- Guides the moving stem of a vacuum interrupter and keeps it from twisting a thin bellows, which yields at about 0.7°.
- Datum: outer face of the steel retainer, z = 0, pointing into the tube.
- Stem: 23 mm across, with two opposite keyways 4 mm wide, floors 18 mm apart. A 24.5 mm collar on it must stop against this part at z = 38.
- Retainer: 1 mm sheet, flat inside over 39 mm, with a 26.3 mm hole and ten 3 mm holes on a 33 mm circle. Midway between two holes, a bulge of 2.8 mm radius reaches in to 18.1 mm from the axis at z = 1, sloping outward at 45° below.
- End cap: a flat face at z = 3, 36 mm across, with a 26.1 mm hole.
- Bellows below the cap: 27 mm bore. Its air must get in and out past this part.
- Loads: 200 N sideways on the stem up to 21 mm outside the datum; 20 N·m of twist.
- Fitted after all furnace work; it must not feed a fire.
- 30,000 a year.

Glass-filled, flame-retardant nylon slides on the stem without grease and moulds in one piece with its keys, flange and studs.

The bore is 23.1 mm, 0.05 mm a side, over the full 38 mm, because length is what resists the side pull. Draft would take 0.33 mm a side over that length, so the bore and keys are moulded with stock and broached parallel.

The keys are 3.9 mm wide and meet the stem after about 0.25°. At 20 N·m they bear about 12 N/mm². They reach in 2.1 mm, which leaves 0.4 mm above the keyway floors for the air.

The body is 26 mm across and tapers by half a degree below the flange, clear of the bellows. The flange, 39 mm by 2 mm, fills the space between retainer and cap. Ten 3.1 mm studs, chamfered at the tip, press into the retainer's holes and take the twist. A notch of 3.1 mm radius clears the retainer's bulge by 0.3 mm and sets the angle.

The part in build123d (millimetres):

```python
"""Guide bush. Its keys meet the stem after 0.25 degrees of twist; the bellows bears 0.7."""

from math import radians, tan
from build123d import *

RETAINER_D = 45
RETAINER_H = 7
RETAINER_T = 1
DENT_R = 1.8
DENT_DROP = 4
DENT_ANGLE = 45
STEM_D = 23
KEYWAY_W = 4
PUNCHED_PLAY = 0.3
WELL_H = 4
GUIDE_D, GUIDE_H, GUIDE_PLAY, DRAFT = 26, 38, 0.1, 0.5
FLANGE_D, FLANGE_H = 39, RETAINER_H - RETAINER_T - WELL_H
STUDS, STUD_HOLE, STUD_CIRCLE, STUD_GRIP = 10, 3, 33, 0.1
KEY_W, KEY_H = KEYWAY_W - GUIDE_PLAY, 2.1  # the bellows' air passes under the keys
UP = (Align.CENTER, Align.CENTER, Align.MIN)


def half_section(*corners):
    """Sketch to revolve about Z, from corners (r, z) or rounded corners (r, z, radius)."""
    with BuildSketch(Plane.XZ) as sketch:
        with BuildLine():
            Polyline([corner[:2] for corner in corners], close=True)
        make_face()
        for r, z, radius in (corner for corner in corners if len(corner) == 3):
            fillet(sketch.vertices().sort_by_distance((r, z, 0))[0], radius)
    return sketch.sketch


def dent(radius):
    """Rounded bar that lies across the retainer's corner."""
    with BuildPart() as part:
        with Locations(Location((0, RETAINER_D / 2, DENT_DROP), (-DENT_ANGLE, 0, 0))):
            with Locations((0, DENT_R)):
                Cylinder(radius, 2 * RETAINER_H, rotation=(0, 0, 90))
    return part.part


def guide_bore(stock=0):
    """Round bore with two keys: parallel, or drafted while it has stock."""
    with BuildPart() as part:
        with BuildSketch():
            Circle((STEM_D + GUIDE_PLAY) / 2 - stock)
            with GridLocations(STEM_D, 0, 2, 1):
                Rectangle(2 * (KEY_H + stock), KEY_W + 2 * stock, mode=Mode.SUBTRACT)
        extrude(amount=GUIDE_H, taper=DRAFT if stock else 0)
    return part.part


stock = 0

r, seat, notch = GUIDE_D / 2, RETAINER_T + FLANGE_H, dent(DENT_R + RETAINER_T + PUNCHED_PLAY)
with BuildPart() as part:
    revolve(half_section((0, 0), (r, 0), (r, RETAINER_T), (FLANGE_D / 2, RETAINER_T), (FLANGE_D / 2, seat), (r, seat),
                         (r - (GUIDE_H - seat) * tan(radians(DRAFT)), GUIDE_H), (0, GUIDE_H)), Axis.Z)
    with PolarLocations(STUD_CIRCLE / 2, STUDS):
        Cylinder((STUD_HOLE + STUD_GRIP) / 2, RETAINER_T, align=UP)
    chamfer(part.edges().group_by(Axis.Z)[0], 2 * STUD_GRIP)
    add([notch, guide_bore(stock)], mode=Mode.SUBTRACT)

result = part.part
```
